An air hoist hangs from an arm's tip by two steel plates on an M8 cross bolt. Lower down, the eye of a rod holds the plates apart; at the top bolt nothing does, and this part is to do it.

- Gap between the plates: 12 mm, equal to the eye's thickness, so that they hang parallel.
- It sits on the M8 bolt, inside a pocket whose roof is 13 mm above the bolt's axis.
- It must stand the squeeze if a fitter overtightens the bolt; take 23 kN, at which an M8 bolt of class 8.8 yields.
- Indoors, 120 a year, fitted by hand from below.

Only the outside diameter is open here: the length is the 12 mm gap, and an 8.5 mm bore drops over the bolt easily.

I make it 18 mm outside. Between the 0.5 mm chamfers its end faces have about 156 mm², so 23 kN gives 147 MPa, and the ring cannot be crushed by a spanner. A thinner sleeve would carry it too, but the broad face also keeps the plates square to the bolt. The 9 mm radius leaves 4 mm to the pocket's roof.

It is turned and bored from free-cutting bar. The chamfers at bore and rim help it over the bolt's thread and keep it from scraping the plates' coating. Zinc is enough protection indoors.

CAD program (build123d, mm):

```python
"""Hanger spacer."""

from build123d import *

LEAD_IN = 0.5  # chamfer of bores and shaft ends
HANGER_GAP = 12
HANGER_HOLE_D = 8.5


def half_section(*corners):
    """Half the section of a round piece: corners (diameter, z), or (diameter, z, chamfer)."""
    points, outline = [Vector(c[0] / 2, c[1]) for c in corners], []
    for k, corner in enumerate(corners):
        if len(corner) > 2:
            outline += [points[k] + (points[n % len(points)] - points[k]).normalized() * corner[2] for n in (k - 1, k + 1)]
        else:
            outline.append(points[k])
    with BuildSketch(Plane.XZ) as section:
        Polygon(*outline, align=None)
    return section.sketch


def ring_section(bore, outside, z0, z1, edge=0):
    broken = (edge,) if edge else ()
    inner = broken if bore else ()
    return half_section((bore, z0, *inner), (outside, z0, *broken), (outside, z1, *broken), (bore, z1, *inner))


bore = HANGER_HOLE_D
outside = 18
length = HANGER_GAP
edge = LEAD_IN

with BuildPart() as ring:
    revolve(ring_section(bore, outside, 0, length, edge), Axis.Z)

result = ring.part
```
